- Aims a small distance sensor at the floor, so that a patrol robot notices stairs.
- Datum: underside of a 6.35 mm deck plate, z = 0, and the robot's upright axis.
- Sensor: 20 wide, 8 high, 12 deep, 4 g. The middle of its face must lie at radius 236 mm and z = −15.65, looking outward and 25 degrees down. The floor is 284.65 mm below the deck. Its lead leaves from the back.
- The deck has two 3.4 mm holes at radius 221, 16 mm to each side.
- Room: inside radius 244, and above z = −22, because a lidar scans at z = −27.6.
- Only the sensor's weight and driving vibration. Indoors, up to about 45 °C.
- 480 a year.

Angle is what counts here: two degrees of error move the spot on the floor by about 50 mm. The slope is therefore built into the part, with nothing to adjust.

A 26 × 42 × 14 mm block hangs under the deck. Its pocket has a sloping roof and a back wall, and is open to the front and below. The sensor is pushed up into the corner and held by tape, which is enough for 4 g. The pocket is 20.6 mm wide, and a 6 mm channel behind it lets the lead out.

The slanted pocket would need an extra set-up if milled, and 480 pieces don't pay for a mould, so it is printed in nylon powder. Tapping screws of 2.9 mm cut their own threads in 2.3 mm holes, with 4.5 mm of nylon between hole and pocket. The block ends at z = −14, well above the lidar's scan.

The model, in CadQuery:

```python
"""Cliff mount. Hangs under the deck, whose underside is z = 0, and aims a sensor that is taped into its pocket."""

import cadquery as cq

PLATE = 6.35
BOND = 0.1  # glue line
PILOT = {2.9: 2.3, 4.2: 3.3}  # pilot holes for screws in plastic
DECK_TOP = 291
DECK_Z = DECK_TOP - PLATE
CLIFF_R = 236
CLIFF_Z = 269
CLIFF_DIP = 25
CLIFF_SIZE, CLIFF_MOUNT, CLIFF_MOUNT_R, CLIFF_HOLES, CLIFF_SCREW_R = (20, 8, 12), (26, 42, 14), 227, 32, 221
SIDES = (-1, 1)  # left and right as seen from the front

CLIFF_SCREWS = [(CLIFF_SCREW_R, s * CLIFF_HOLES / 2) for s in SIDES]

wide, high, deep = CLIFF_SIZE
pocket = (
    cq.Workplane("YZ", origin=(CLIFF_R, 0, CLIFF_Z - DECK_Z))
    .transformed(rotate=(CLIFF_DIP, 0, 0))
    .transformed(offset=(0, high / 2 + BOND - 3 * high, -deep - BOND))
    .box(wide + 0.6, 3 * high, 3 * deep, centered=(True, False, False))
)
# for the lead
lead = cq.Workplane("XY", origin=(CLIFF_MOUNT_R - CLIFF_MOUNT[0], 0, -4.5 - CLIFF_MOUNT[2])).box(
    CLIFF_MOUNT[0], 6, CLIFF_MOUNT[2], centered=(False, True, False)
)

mount = (
    cq.Workplane("XY", origin=(CLIFF_MOUNT_R, 0, -CLIFF_MOUNT[2]))
    .box(*CLIFF_MOUNT, centered=(True, True, False))
    .edges("|Z")
    .fillet(3)
    .cut(pocket)
    .cut(lead)
    .faces(">Z")
    .workplane(origin=(0, 0, 0))
    .pushPoints(CLIFF_SCREWS)
    .hole(PILOT[2.9])
)

result = mount
```
